- Running track for a grease seal between a slow aluminium cable tube and the fast hollow motor shaft round it.
- Tube seat: 19.54 mm, h6, 6 mm long, with a shoulder at its front end. Behind the seat the tube is 19 mm, and the part arrives from that side.
- Seal: nitrile, for a 22 mm track; its lip runs 1.9 mm behind the shoulder. At assembly the seal passes over the track from the rear.
- Speed between the two: up to 3,840 rpm, in grease.
- It must stay put on the tube, from 5 °C to a warm joint.
- Quantity: 1,500 a year.

At 3,840 rpm the lip rubs at π × 0.022 × 64 = 4.4 m/s, which would soon groove the aluminium. The track is therefore stainless 420, turned, hardened to 52 HRC and ground. The grinding leaves no lead, since a spiral trace would pump grease past the lip.

The bore is 19.5 mm, so it grips the seat by 0.04 mm nominally yet passes freely over the 19 mm tube on its way there. Aluminium grows more than steel, so the grip rises as the joint warms, and falls by 0.004 mm from 20 °C down to 5 °C. The bore is therefore ground to H6, at most 0.013 mm over size. With the seat at the bottom of its h6, that leaves a grip of 0.014 mm at 20 °C and 0.010 mm at 5 °C.

With a 22 mm outside the wall is 1.25 mm. The 6 mm length covers the whole seat and leaves 3.6 mm of full track behind the lip and 1.9 mm ahead of it. The shoulder lets the sleeve err only to the rear, so the 1.9 mm is its margin, and its axial place is not critical.

The front of the bore has a 0.3 mm chamfer. It leads the sleeve on to its seat and clears the corner at the shoulder. The rear outer edge has 0.5 mm, to open the seal's lip without cutting it.

CAD program (OpenSCAD, mm):

```openscad
// Seal sleeve. A hard track on the aluminium tube, for the seal that turns with the motor.
//
// Drawn about Z, which runs to the rear; the tube's shoulder is at z = 4.5.

$fn = 96;

FLANGE_BACK = 3.5;
EDGE = 0.3;  // broken edge
LEAD = 0.5;  // lead-in of a seat
FLANGE_PILOT_END = FLANGE_BACK + 1;
TUBE_SEAL = [22, 28, 4];
SLEEVE_BORE = 19.5;
SLEEVE_BACK = FLANGE_PILOT_END + 6;

// Half section, with its chamfers.
module sleeve_section() {
    bore_r = SLEEVE_BORE / 2;
    seal_r = TUBE_SEAL[0] / 2;
    polygon([
        [bore_r + EDGE, FLANGE_PILOT_END],
        [seal_r, FLANGE_PILOT_END],
        [seal_r, SLEEVE_BACK - LEAD],
        [seal_r - LEAD, SLEEVE_BACK],
        [bore_r, SLEEVE_BACK],
        [bore_r, FLANGE_PILOT_END + EDGE]
    ]);
}

module sleeve() {
    rotate_extrude() sleeve_section();
}

sleeve();
```
